- 10,000 a year, one for each motor.
- Seals the lid of a servo motor's encoder chamber against dust and oil mist. The motor is IP50, so it must not be washed down.
- Datum: the motor axis.
- Lid: a recess 1.2 deep and 67.8 mm square at its mouth, 67.6 at its floor, with 5.9 mm corners. The rim outside it closes metal on metal.
- End bell: flat face round a chamber 64 wide, from 32 below the axis to 30.5 above, with a boss of 4.5 mm radius round each screw.
- Lid tabs pass into the chamber left, right and below, with their faces 31.75 from the axis.
- Four M4 screws on an 84 circle at 45°, outside the sealed room.
- Warm oil mist in use; storage at −30 °C.

The metal rim sets the gap at 1.2 mm, so the sheet's thickness alone sets the squeeze. 1.5 mm gives 0.3 / 1.5 = 20 %, enough to seal and easy for four M4 screws to close.

FKM stands warm oil. It stiffens at −30 °C, but then the motor is only in store. A flat ring needs no mould: a water jet cuts it from sheet. A steel-rule die would squash or tear the rubber between each screw hole and the rounded corner, which is only 1.05 mm wide, less than the sheet's thickness.

The outline is 67.4 mm square, so it drops into the recess with 0.1 to 0.2 mm round it. Squeezed rubber has to go somewhere, and it can spread inwards, where the chamber is open. The side strips are only 1.7 mm wide, which is all that the wall offers, and their inner edge clears the lid's tabs by 0.25 mm before the lid is closed. The squeeze widens a strip by 1.7 × 0.3 / 1.2 = 0.43 mm, and the recess takes up only 0.1 to 0.2 of that, so the rubber then touches the tabs. That does no harm: they are only 6 mm wide, and it can spread past their sides. Rubber surrounds each 4.5 mm screw hole, so oil that creeps along a screw doesn't reach the chamber.

The model, in OpenSCAD:

```openscad
// Cover gasket.

$fn = 96;

FRAME = 70;
FRAME_R = 7;
M4_CLEAR = 4.5;
TIE_PCD = 84;
WALL = 3;
TOP_WALL = 4.5;
BOSS_R = 4.5;
GASKET_T = 1.5;
REBATE_LAND = 1.1;
CORNER_R = 2.5;

module tie_screws() {
    for (angle = [45 : 90 : 315])
        rotate(angle) translate([TIE_PCD / 2, 0]) children();
}

// The motor's rounded square, drawn in by inset.
module frame_outline(inset = 0) {
    offset(r = FRAME_R - inset)
        square(FRAME - 2 * FRAME_R, center = true);
}

// The encoder chamber at the cover's joint, with a boss in each corner.
module chamber_outline(boss = BOSS_R) {
    offset(r = CORNER_R) offset(delta = -CORNER_R)
        difference() {
            translate([0, (WALL - TOP_WALL) / 2])
                square([FRAME - 2 * WALL, FRAME - WALL - TOP_WALL], center = true);
            tie_screws() circle(r = boss);
        }
}

linear_extrude(GASKET_T)
    difference() {
        frame_outline(REBATE_LAND + 0.2);
        chamber_outline();
        tie_screws() circle(d = M4_CLEAR);
    }
```
